A battery case 68 long, 64 wide and 120 g must sit level on the deck of a small indoor robot car, above two caster screw heads, 5 across and 2.1 high. Measured in mm from the axle's midpoint, y rearward, the case's front face is at y 19.5 and the heads are at (±7.5, 74.5); the seat is held by M3 screws through the deck at (±12, 15.7), and carries a separate stop behind the case on M2.5 screws at (±23.5, 92.45), with nuts below the seat. The deck's rim has a radius of 90, and sensor windows at |x| over 25, as far back as y 48, must stay open. The maker needs 2,000 a year and has no budget for moulds.

The case needs support at its two ends and clearance over the screw heads. One flat piece does both: two bars joined by a stem, laser cut from 3.5 mm acrylic, which stands 1.4 mm higher than the heads. Each bar reaches 4 mm under the case.

The front bar is 40 mm wide and the stem 16.5, so both stay inside the sensor windows. The rear bar is 70 mm wide, 3 mm more than the case on each side, which leaves room for side guides on the stop. It runs back to y 97, past the deck's rim. That puts the stop's nuts in free air behind the deck, so the deck needs no holes for them.

Two 6 mm holes clear the caster heads. They break out through the stem's sides and leave 9 mm of material between them.

CAD program (CadQuery, mm):

```python
"""Battery cradle."""

import cadquery as cq

SIDES = (1, -1)  # left, right
M25_HOLE = 2.7
M3_HOLE = 3.2
SHEET = 3.5  # every acrylic piece
DECK_CORNER = 3
CASE_L = 68
CASE_FRONT = 19.5
CASE_PLAY = 0.4
CRADLE_STEM, FRONT_BAR, REAR_BAR = 16.5, (40, 12.3, 23.5), (70, 83.5, 97)  # width, from y, to y
FRONT_STOP_X, REAR_STOP_X = 12, 23.5
FRONT_STOP_Y = (FRONT_BAR[1] + CASE_FRONT - CASE_PLAY) / 2
REAR_STOP_Y = (REAR_BAR[2] + CASE_FRONT + CASE_L + CASE_PLAY) / 2
REAR_CASTER_Y = 74.5
CASTER_EAR_X = 7.5
CASTER_EAR_D = 6


def strip(width, y0, y1, corner):
    """A rounded bar across the middle of the sheet."""
    return (
        cq.Workplane("XY")
        .moveTo(0, (y0 + y1) / 2)
        .rect(width, y1 - y0)
        .extrude(SHEET)
        .edges("|Z")
        .fillet(corner)
    )


def pair(x, y):
    return [(side * x, y) for side in SIDES]


cradle = (
    strip(*FRONT_BAR, 1)
    .union(strip(CRADLE_STEM, FRONT_STOP_Y, REAR_STOP_Y, 1))
    .union(strip(*REAR_BAR, DECK_CORNER))
)
holes = (
    cq.Workplane("XY")
    .pushPoints(pair(FRONT_STOP_X, FRONT_STOP_Y))
    .circle(M3_HOLE / 2)
    .pushPoints(pair(REAR_STOP_X, REAR_STOP_Y))
    .circle(M25_HOLE / 2)
    .pushPoints(pair(CASTER_EAR_X, REAR_CASTER_Y))
    .circle(CASTER_EAR_D / 2)  # round the caster's screw heads
    .extrude(SHEET)
)

result = cradle.cut(holes)
```
